The carriage of our plasma cutter has a hood over its drive motor. This piece is the hood's top and front wall; it joins the two side cheeks and carries a cable chain.

Datum: the upright carriage plate's back face, top edge and middle. The plate has M5 threads 65 mm to each side, 18 and 138 mm below its top. The cheeks' inner faces are 168 mm apart; their top edge is 148 mm up and ends 253 mm to the rear. The chain's foot stands on top, centred 123 mm to the rear, with four M5 screws on 88 x 32 mm; its cables come up through the middle. A 6 mm lead with an 18 mm coupling passes forwards, 74 mm up and 38 mm to the right. Nothing may reach lower than 176 mm below the datum, where a drive plate swings.

The chain pushes sideways with 75 N, 85 mm above its foot. Quantity: 120 a year.

Top and front wall meet at a right angle, so one 3 mm sheet in S235, laser-cut and bent once, makes both. It's 168 mm wide and fits between the cheeks, which are welded to its edges.

The wall lies flat on the carriage plate's back, with four 5.5 mm holes for its screws. It ends 171 mm below the plate's top, just clear of the swinging drive plate.

The roof has the chain's four screw holes around a 66 x 36 mm cable opening. The chain's push makes 75 x 85 = 6.4 N m, or about 70 N across screws 88 mm apart, which is little for 3 mm sheet so close to its welded edges.

Above the carriage plate the wall has an opening 104 mm wide, from 32 to 108 mm up, which passes the lead with its coupling. It widens to 144 mm at the top.

CAD program (build123d, mm):

```python
"""Hood roof.

x runs to the right, y to the rear and z up from the floor.
The datum, the middle of the carriage plate's top edge at its back face, is at (0, -28, 988).
"""

from build123d import *

Y = Vector(0, 1, 0)
Z = Vector(0, 0, 1)
SIDES = (-1, 1)
CLEAR = {3: 3.4, 4: 4.5, 5: 5.5, 6: 6.6, 8: 9, 10: 11, 12: 13.5}
BLOCK_TOP = 28
PLATE_W = 170
COVER_T = 2
HOOD_T = 3
HOOD_Z = (817, 1136)
HOOD_Y = 225
HOOD_W = PLATE_W + 2 * COVER_T
HOOD_SCREWS = [(s * 65, z) for s in SIDES for z in (850, 970)]
CHAIN_END_HOLES = [(s * 44, e * 16) for s in SIDES for e in SIDES]
Z_CHAIN_Y = 95


def at(point, way=Z, toward=None):
    """A place at point, with its z along way and its x toward."""
    return Plane(origin=Vector(point), x_dir=toward, z_dir=way).location


def upright(points, y):
    return [(x, y, z) for x, z in points]


def about(size, middle=0):
    return middle - size / 2, middle + size / 2


def outline(*corners):
    """A sketch through corners (x, y) or (x, y, radius)."""
    with BuildSketch() as sketch:
        Polygon(*[c[:2] for c in corners], align=None)
        for x, y, *radius in corners:
            if radius:
                fillet(sketch.vertices().sort_by_distance((x, y, 0))[0], radius[0])
    return sketch.sketch


def oblong(x, y, radius):
    return outline((x[0], y[0], radius), (x[1], y[0], radius), (x[1], y[1], radius), (x[0], y[1], radius))


def turn_at(corners, k):
    """Positive where a line of corners turns left."""
    return (Vector(corners[k]) - Vector(corners[k - 1])).cross(Vector(corners[k + 1]) - Vector(corners[k])).Z


def strip(corners, thickness, radius):
    """The section of a bent sheet: one face runs through corners, and the metal lies to its left."""
    lefts = [Z.cross(Vector(b) - Vector(a)).normalized() for a, b in zip(corners, corners[1:])]
    near, far = [], []
    for k, (corner, a, b) in enumerate(zip(corners, lefts[:1] + lefts, lefts + lefts[-1:])):
        across = Vector(corner) + (a + b) * (thickness / (1 + a.dot(b)))
        radii = [] if k in (0, len(corners) - 1) else [radius + thickness, radius][::1 if turn_at(corners, k) > 0 else -1]
        near.append((*corner, *radii[:1]))
        far.append((across.X, across.Y, *radii[1:]))
    return outline(*near, *far[::-1])


def slab(sketch, plane, span, mode=Mode.ADD):
    extrude(plane.offset(min(span)) * sketch, abs(span[1] - span[0]), dir=plane.z_dir, mode=mode)


def barrel(d, points, way, length, mode=Mode.ADD):
    with Locations(*[at(p, way) for p in points]):
        Cylinder(d / 2, length, align=(Align.CENTER, Align.CENTER, Align.MIN), mode=mode)


def bore(d, points, way, depth):
    barrel(d, points, way, depth, Mode.SUBTRACT)


def chain_seat(plane, thickness):
    """Screw holes and a cable way for a chain's end piece, whose width lies along plane's x."""
    bore(CLEAR[5], [plane.from_local_coords(p) for p in CHAIN_END_HOLES], -plane.z_dir, thickness)
    slab(oblong(about(66), about(36), 8), plane, (-thickness, 0), Mode.SUBTRACT)


wall = (BLOCK_TOP - HOOD_T, BLOCK_TOP)
with BuildPart() as part:
    slab(strip([(HOOD_Y, HOOD_Z[1]), (-BLOCK_TOP, HOOD_Z[1]), (-BLOCK_TOP, HOOD_Z[0])], HOOD_T, HOOD_T), Plane.YZ, about(HOOD_W - 2 * HOOD_T))
    slab(oblong(about(144), (1078, 1096), 6), Plane.XZ, wall, Mode.SUBTRACT)
    slab(oblong(about(104), (1020, 1090), 6), Plane.XZ, wall, Mode.SUBTRACT)
    bore(CLEAR[5], upright(HOOD_SCREWS, -BLOCK_TOP), Y, HOOD_T)
    chain_seat(Plane.XY.offset(HOOD_Z[1]).shift_origin((0, Z_CHAIN_Y, HOOD_Z[1])), HOOD_T)

result = part.part
```
